- Upright leg under the low side of a solar rack's rafter.
- Datum: the foot's M12 bolt, which runs along the ridge. The head's M12 bolt is parallel to it, 920 mm higher.
- Both ends sit between cheeks 56.5 mm apart, with a toothed earthing washer, 0.8 mm thick, on one side. 
- Free length past the bolts: 32 mm at the foot, 42 mm at the head.
- Each M12 bolt pulls with 25 kN, through a bush 20 mm across and 54.4 mm long inside the leg.
- Braces bolt on at 220 and 650 mm, square to the M12 bolts, through spacers 16 mm across and 54.4 mm long.
- Estimated loads: 8.8 kN of push or pull. Wind along the ridge adds 0.6 x 60² x 6.57 x 0.206 m x 3 frames / 4 pulling braces x 920 / 430 = 4.7 kN at one brace.
- Outdoors for 25 years, unpainted; 12,000 a year.

A square tube stands push, pull and bending, and its flat sides suit the cheeks and braces. It is sawn from 6061-T6 tube, drilled, then anodised, so the cut ends and holes are protected too.

- **Width, 55 mm:** with the washer it leaves 0.7 mm between the cheeks. It is also 0.6 mm wider than the bushes are long, so a bolt grips the tube before the bush stops it from being crushed.
- **Wall, 3.5 mm:** at the end holes 566 mm² remains, and 8.8 kN gives 16 MPa. As a span free to turn at both ends, it bends with 4,700 x 650 x 270 / 920 = 897 N m at the upper brace. On 11,200 mm³ that adds 80 MPa. The alloy yields at 240.
- **Holes:** 20.2 mm for the bushes and 16.2 mm for the spacers, each through both walls.
- **Ends:** 30 mm past the foot bolt gives the cheeks a longer hold on the leg when wind tips it along the ridge.

CAD program (CadQuery, mm):

```python
"""Outer post, drawn lying down: x runs up the leg from the foot's M12 bolt, whose axis is y."""

import cadquery as cq

TUBE = 55
TUBE_WALL, TUBE_R, TUBE_END = 3.5, 4, 24
POST_FOOT = 30
OUTER_POST_SPAN = 920
SPACER_HOLE = 16.2
BUSH_HOLE = 20.2
BRACE_LOW, BRACE_RISE = 220, 430  # lower bolt above the foot bolt, upper bolt above that
BRACE_HOLES = (BRACE_LOW, BRACE_LOW + BRACE_RISE)
span = OUTER_POST_SPAN
start = POST_FOOT
spacer_holes = BRACE_HOLES

length = start + span + TUBE_END
bore = (
    cq.Workplane("YZ", origin=(-start, 0, 0))
    .rect(TUBE - 2 * TUBE_WALL, TUBE - 2 * TUBE_WALL)
    .extrude(length)
    .edges("|X")
    .fillet(TUBE_R - TUBE_WALL)
)
bush_holes = (
    cq.Workplane("XZ")
    .pushPoints([(0, 0), (span, 0)])
    .circle(BUSH_HOLE / 2)
    .extrude(TUBE, both=True)
)
brace_holes = (
    cq.Workplane("XY")
    .pushPoints([(x, 0) for x in spacer_holes])
    .circle(SPACER_HOLE / 2)
    .extrude(TUBE, both=True)
)

result = (
    cq.Workplane("YZ", origin=(-start, 0, 0))
    .rect(TUBE, TUBE)
    .extrude(length)
    .edges("|X")
    .fillet(TUBE_R)
    .cut(bore)
    .cut(bush_holes)
    .cut(brace_holes)
)
```
